A hand tiller on a pallet truck swivels by 90° to either side on this shaft, which also leads three cables, 5, 4 and 4 mm thick, down from the handle. It turns in two 6005 bearings (25 mm bore, 12 wide) that span 88 mm; measured from the lower bearing's underside, the handle's yoke sits on top at 102 mm, held by four M6 screws on a 38 mm circle, an angle sensor with a 20 mm bore clamps on from 5 to 22 mm below, and from 88 to 101 mm a fixed half ring of 52 mm bore lies round one side of it. A person may push the handle with 400 N at 450 mm above the upper bearing, and 120 are needed a year.

A push of 400 N at 450 mm bends the shaft with 180 N·m at the upper bearing. The bearing's bore fixes the outside at 25 mm, and the cables ask for a hole right through. With a 12 mm bore the section modulus is about 1,450 mm³ and the stress 124 MPa, which C45 takes without hardening. A wider bore would ease the cables but cost strength just there.

Everything is round about one axis, so the shaft is turned from bar in two chuckings. On top is a 50 mm flange, 12 mm thick, tapped M6 for the yoke; it turns inside the fixed half ring with 1 mm to spare. Below it a 31 mm shoulder bears on the upper bearing's inner ring only. A circlip groove under the lower bearing keeps the shaft from being pulled out. The end steps down to 20 mm for the sensor, so the bearings slide past that seat unharmed. Zinc plating protects it. The bore is rounded to 1 mm at both ends, where the cables rub, below each time the handle swivels and on top each time it tilts; a sharp edge would wear through their sheaths.

CAD program (FreeCAD, mm):

```python
"""Tiller shaft, upright. z = 0 is its top face, under the yoke, 102 above the lower bearing's underside; the heights listed below count from the floor, but YOKE_BASE from the handle's pivot."""

import math
import FreeCAD as App
import Part
from FreeCAD import Vector

PIVOT = (-668, 0, 1049)
YOKE_BASE = -67
YOKE_PCD = 38
COLUMN_Z = 880
COLUMN_TOP = 968


def polar(r, angle, at=(0, 0)):
    return at[0] + r * math.cos(math.radians(angle)), at[1] + r * math.sin(math.radians(angle))


def circle_of(pcd, count, start=0, at=(0, 0)):
    return [polar(pcd / 2, start + 360 * k / count, at) for k in range(count)]


def turn(profile):
    """Revolves corners (radius, z) about the z axis."""
    points = [Vector(r, 0, z) for r, z in profile]
    face = Part.Face(Part.makePolygon(points + points[:1]))
    return face.revolve(Vector(0, 0, 0), Vector(0, 0, 1), 360)


YOKE_SCREWS = circle_of(YOKE_PCD, 4, 45)
YOKE_Z = PIVOT[2] + YOKE_BASE
TILLER_SHAFT = [(6, 858), (9.49, 858), (9.99, 858.5), (9.99, 875), (12.005, 875), (12.505, 875.5), (12.505, COLUMN_Z - 1.3), (11.95, COLUMN_Z - 1.3), (11.95, COLUMN_Z), (12.505, COLUMN_Z),
                (12.505, COLUMN_TOP), (15.5, COLUMN_TOP), (15.5, COLUMN_TOP + 2), (25, COLUMN_TOP + 2), (25, YOKE_Z), (6, YOKE_Z)]

part = turn([(r, z - YOKE_Z) for r, z in TILLER_SHAFT])

# both mouths of the bore are rounded for the cables
mouths = [e for e in part.Edges if isinstance(e.Curve, Part.Circle) and abs(e.Curve.Radius - 6) < 1e-6]
part = part.makeFillet(1, mouths)

flange_z = COLUMN_TOP + 2 - YOKE_Z
part = part.cut([Part.makeCylinder(3, -flange_z, Vector(x, y, flange_z)) for x, y in YOKE_SCREWS])

result = part
Part.show(result)
```
